A cylinder's rod end must stay midway between two gripper plates whose inner faces are 80 mm apart. Its ball is 21 mm wide, with end faces 22 mm across, and turns on a 15.95 mm pin. The housing round the ball, 38 mm across and 17 mm wide, must be free to tip slightly. One piece on each side of the ball, 300 a year, fills the gap. It carries only small side forces, among oil mist.

Each side leaves 40 - 10.5 = 29.5 mm between ball and plate. A plain sleeve 28.9 mm long fills it with 0.3 mm free at each end, so the plates can be screwed up without pinching the ball.

The outside is 22 mm, the same as the ball's end face. The sleeve therefore meets the ball alone, and the housing can tip without touching it. A 16.2 mm bore slips easily over the pin and leaves a 2.9 mm wall, plenty for side forces.

Turning from S235 tube needs only boring out, facing to length and 0.3 mm edge breaks. Zinc plating keeps rust off the pin.

The part in build123d (millimetres):

```python
"""Tilt spacer."""

from build123d import *

LEAD_IN = 0.5
NOSE_PLAY = 0.3
TILT_BUSH = (16, 22, 20, 28, 3)
TILT_PIN_D = 16
TILT_EYE_W = 21
CLAW_IN = 40


def half_section(points):
    """The half section of a round piece from its (radius, z) corners."""
    with BuildSketch(Plane.XZ) as half:
        with BuildLine():
            Polyline(*points, close=True)
        make_face()
    return half.sketch


def stepped(outside, bore=(), lead=LEAD_IN):
    """The half section of a turned piece from z = 0 up, from (diameter, top) steps outside and inside; each outer corner has a lead-in."""
    def chain(steps):
        lows = [0, *(top for _, top in steps)]
        return [point for (d, top), low in zip(steps, lows) for point in ((d / 2, low), (d / 2, top))]
    ring = chain(outside) + chain(bore or [(0, outside[-1][1])])[::-1]
    points = []
    for before, here, after in zip(ring[-1:] + ring, ring, ring[1:] + ring[:1]):
        a, b = Vector(*before) - Vector(*here), Vector(*after) - Vector(*here)
        size = min(lead, a.length / 2, b.length / 2)
        broken = here[0] > 0 and b.cross(a).Z > 0 and size > 0
        points += [tuple(Vector(*here) + way.normalized() * size)[:2] for way in (a, b)] if broken else [here]
    return half_section(points)


d = TILT_BUSH[1]
bore = TILT_PIN_D + 0.2
length = CLAW_IN - TILT_EYE_W / 2 - 2 * NOSE_PLAY

with BuildPart() as ring:
    revolve(stepped([(d, length)], [(bore, length)], 0.3), Axis.Z)

result = ring.part
```
